Needed: 150 a year of the support that sits inside a drone's upper shell, round the battery opening, and holds the lid. From the aircraft's centre (x left, y aft, z up) the seam runs from y −134 to 100 on the centre line and out to x ±74; the lid's two M3 thumb screws come in at x ±21, y −125, square to the skin, and its two 8 × 3 mm magnets sit in 10.6 mm bosses at x ±15, y 91, and pull with about 10 N each on partners whose faces lie at z 37. Just behind the opening, at y 109, an SMA bulkhead socket (6.35 mm thread, 9 mm flange) must seat level at z 38 and hold a 103 mm whip antenna in a 21 m/s wind.

Latches, magnets and antenna all sit close to one seam, so one piece can hold them in register. I sinter it in PA12, since it follows a curved skin and every boss points its own way. It is a 3 mm strip reaching 6 mm to both sides of the seam, bonded under the shell.

The thumb screws get 8.6 mm bosses, bored 4 mm for M3 brass inserts. Each magnet lies in an 8.35 mm pocket with a 1.5 mm floor. Above it an 11.6 mm recess takes the lid's 10.6 mm boss, so the lid is located sideways to 0.5 mm as the magnets close.

The antenna's wind load is only about 0.25 N. A 13 mm boss, 6 mm deep, with a level seat is ample, and the socket's nut clamps from below.

CAD program (build123d, mm):

```python
"""Battery ledge."""

import functools
from build123d import *

GLUE = 0.15
SEAM = 0.1
SINTERED_FIT = 0.35
SIDES = (1, -1)                        # left and right, or upper and lower
UP, DOWN = (Align.CENTER, Align.CENTER, Align.MIN), (Align.CENTER, Align.CENTER, Align.MAX)
ROOT_X, ROOT_LE, ROOT_CHORD = 185, -116, 235
TIP_X, TIP_LE, TIP_CHORD = 1143, 190, 118
CHORD_STEPS = (0, 0, 5, 15, 30, 47, 64, 79, 90, 97, 100)
FOIL = {1: (1.1, 3.0, 4.6, 5.4, 4.8, 3.5, 1.8, 0.5, 0.1), -1: (1.1, 2.4, 3.2, 3.5, 3.4, 2.9, 2.4, 1.7, 0.6)}
POD_ROWS = [
    (0, -364, 274, 15, (-8, 9, 34, 54, 55, 49, 35, 24, 33), (23, 38, 56, 65, 64, 59, 44, 23, 33)),
    (16, -358, 268, 15, (-8, 10, 34, 53, 55, 49, 36, 23, 31), (23, 38, 56, 65, 64, 58, 45, 23, 31)),
    (32, -341, 231, 15, (-7, 10, 33, 51, 52, 48, 37, 21, 16), (23, 37, 54, 63, 62, 57, 47, 25, 16)),
    (48, -314, 203, 14, (-5, 12, 33, 48, 48, 45, 34, 18, 7), (22, 36, 52, 58, 58, 55, 45, 22, 6)),
    (62, -278, 185, 11, (-2, 15, 33, 43, 42, 39, 25, 11, 4), (21, 36, 49, 53, 53, 50, 35, 12, 3)),
    (75, -235, 170, 8, (-1, 14, 28, 34, 34, 29, 15, 6, 2), (16, 30, 40, 42, 42, 37, 20, 6, 2)),
    (90, -191, 154, 4, (0, 9, 20, 25, 24, 18, 9, 4, 1), (9, 16, 23, 26, 26, 20, 9, 4, 1)),
    (108, -161, 138, 2, (2, 8, 15, 17, 16, 11, 6, 3, 1), (5, 9, 13, 14, 14, 11, 6, 3, 1)),
    (132, -137, 121, 0, (3, 7, 12, 13, 12, 9, 5, 2, 1), (3, 6, 8, 9, 9, 7, 5, 3, 1))]
BLEND_END = (166, -122, 238)  # x, leading edge and chord where the blend has become the wing's section
LEDGE, LEDGE_THICK = 6, 3     # under each hatch, to both sides of its seam
TAIL_HATCH, TAIL_HATCH_Y = (48, 88), 136  # in the belly
LATCHES = [(s * 21, -125) for s in SIDES]
MAGNET, MAGNETS, MAGNET_Z = (8, 3), [(s * 15, 91) for s in SIDES], 37
MAST_Y = 109
MAST_Z = 38


def fair(points, t):
    """The point at t (0 to 1) on the cubic B-spline over these control points."""
    n = len(points)
    knots = [min(max((i - 3) / (n - 3), 0), 1) for i in range(n + 4)]
    k = min(max(int(t * (n - 3)), 0), n - 4)
    run = list(points[k:k + 4])
    for r in (1, 2, 3):
        for j in range(3, r - 1, -1):
            a = (t - knots[j + k]) / (knots[j + k + 4 - r] - knots[j + k])
            run[j] = tuple(p + (q - p) * a for p, q in zip(run[j - 1], run[j]))
    return run[3]


def row(x, le, te, droop, heights, side):
    """Control points of the upper or lower half of the section at x."""
    return [(x, le + (te - le) * s / 100, z + side * SEAM) for s, z in zip(CHORD_STEPS, (-droop, *(side * h for h in heights), 0))]


def foil_row(x, le, chord, side):
    return row(x, le, le + chord, 0, [h * chord / 100 for h in FOIL[side]], side)


@functools.cache
def pod(u, side):
    """The pod's section at u, which runs from the right wing root (0) to the left one (1)."""
    half = [row(*r[:4], r[4 + (side < 0)], side) for r in POD_ROWS] + [foil_row(*BLEND_END, side), foil_row(ROOT_X, ROOT_LE, ROOT_CHORD, side)]
    return [fair(column, u) for column in zip(*([[(-x, y, z) for x, y, z in r] for r in half[:0:-1]] + half))]


def wing(u, side):
    """The left wing's section at u, from the root (0) to the tip (1)."""
    return foil_row(ROOT_X + (TIP_X - ROOT_X) * u, ROOT_LE + (TIP_LE - ROOT_LE) * u, ROOT_CHORD + (TIP_CHORD - ROOT_CHORD) * u, side)


def span_part(x):
    return (x - ROOT_X) / (TIP_X - ROOT_X)


def on_skin(lines, u, v, side, out):
    """A point that lies `out` outside the skin's inner face; v runs from the leading edge (0) to the trailing edge (1)."""
    at = lambda u, v: Vector(fair(lines(u, side), v))
    normal = (at(u + 1e-4, v) - at(u - 1e-4, v)).cross(at(u, v + 1e-4) - at(u, v - 1e-4)) * side
    flat = lines is wing or not 0 < u < 1
    return at(u, v) + Vector(0 if flat else normal.X, normal.Y, normal.Z).normalized() * out


def solve(rising, value):
    low, high = 0.0, 1.0
    for _ in range(30):
        low, high = ((low + high) / 2, high) if rising((low + high) / 2) < value else (low, (low + high) / 2)
    return low


def seat(lines, x, y, side, out):
    """The plane that touches the skin over or under x, y; its z points outward."""
    u = solve(lambda u: lines(u, side)[0][0], x)
    v = solve(lambda v: fair(lines(u, side), v)[1], y)
    normal = on_skin(lines, u, v, side, 1) - on_skin(lines, u, v, side, 0)
    return Plane(on_skin(lines, u, v, side, out), x_dir=Vector(0, 1, 0).cross(normal), z_dir=normal)


def curve(lines, u, side, out, first=0.0, last=1.0):
    at = lambda k: on_skin(lines, u, first + (last - first) * k / 24, side, out)
    return Edge.make_spline([at(k) for k in range(25)], [(at(k + 0.01) - at(k - 0.01)) * 50 for k in (0, 24)], parameters=list(range(25)), scale=False)


def stations(lines):
    if lines is wing:
        return [span_part(ROOT_X + 0.3 + (TIP_X - ROOT_X - 0.6) * k / 24) for k in range(25)]
    half = [k / 36 for k in (0, 0.25, 0.6, 1, 1.5, *range(2, 18))]
    return [*half, 0.5, *(1 - u for u in half[::-1])]


def closed(a, b):
    """Two curves that run the same way, joined at both ends."""
    return Wire([a, Edge.make_line(a @ 1, b @ 1), b, Edge.make_line(b @ 0, a @ 0)])


@functools.cache
def lining(thick, side=1):
    """A layer on the inside of the pod's upper or lower skin."""
    return Solid.make_loft([closed(*(curve(pod, u, side, out, 0.06, 0.87) for out in (-GLUE, -GLUE - thick))) for u in stations(pod)[8:-8]])


def opening(y, width, length, corner=2.5):
    """An opening on the centre line, in plan."""
    with BuildSketch() as plan:
        with Locations((0, y)):
            RectangleRounded(width, length, corner)
    return plan.sketch


def hatch_outline(name, grow=0.0):
    """The seam round the "nose", "battery" or "tail" hatch, in plan."""
    if name == "tail":
        return opening(TAIL_HATCH_Y, *(size + 2 * grow for size in TAIL_HATCH), 8 + grow)
    front, corners, side, back, radii = {
        "nose": (-338, ((34, -323), (66, -161)), (58, -245), -155, (30, 24)),
        "battery": (-134, ((73, -119), (72, 105)), (74, -10), 100, (10, 10))}[name]
    across = lambda p: (-p[0], p[1])
    with BuildSketch() as outline:
        with BuildLine():
            ThreePointArc(across(corners[0]), (0, front), corners[0])
            ThreePointArc(corners[0], side, corners[1])
            ThreePointArc(corners[1], (0, back), across(corners[1]))
            ThreePointArc(across(corners[1]), across(side), across(corners[0]))
        make_face()
        fillet(outline.vertices().filter_by_position(Axis.Y, corners[0][1] - 1, corners[0][1] + 1), radii[0])
        fillet(outline.vertices().filter_by_position(Axis.Y, corners[1][1] - 0.1, corners[1][1] + 0.1), radii[1])
        if grow:
            offset(amount=grow)
    return outline.sketch


def ledge(name, *ears, side=1):
    """The strip that is bonded inside the shell and carries a hatch."""
    with BuildPart() as strip:
        with BuildSketch() as plan:
            add(hatch_outline(name, LEDGE))
            add(hatch_outline(name, -LEDGE), mode=Mode.SUBTRACT)
            for x, y, radius in ears:
                with Locations((x, y)):
                    Circle(radius)
        extrude(plan.sketch, 80, both=True)
        add(lining(LEDGE_THICK, side), mode=Mode.INTERSECT)
    return strip.part


with BuildPart() as frame:
    add(ledge("battery", *((*at, 6) for at in LATCHES), *((*at, MAGNET[0] / 2 + 3.5) for at in MAGNETS), (0, MAST_Y, 9)))
    with Locations(*(seat(pod, *at, 1, -1) for at in LATCHES)):
        Cylinder(4.3, 5.5, align=DOWN)
        Cylinder(4 / 2, 14, mode=Mode.SUBTRACT)
    with Locations(*((*at, MAGNET_Z + 2.5) for at in MAGNETS)):
        Cylinder(MAGNET[0] / 2 + 3.2, MAGNET[1] + 4, align=DOWN)
    with Locations(*((*at, MAGNET_Z - 0.1) for at in MAGNETS)):
        Cylinder(MAGNET[0] / 2 + 1.8, 8, align=UP, mode=Mode.SUBTRACT)
        Cylinder((MAGNET[0] + SINTERED_FIT) / 2, MAGNET[1] - 0.1, align=DOWN, mode=Mode.SUBTRACT)
    with Locations((0, MAST_Y, MAST_Z)):
        Cylinder(6.5, 6, align=DOWN)
        Cylinder(4.8, 6, align=UP, mode=Mode.SUBTRACT)
        Hole(6.5 / 2)

result = frame.part
```
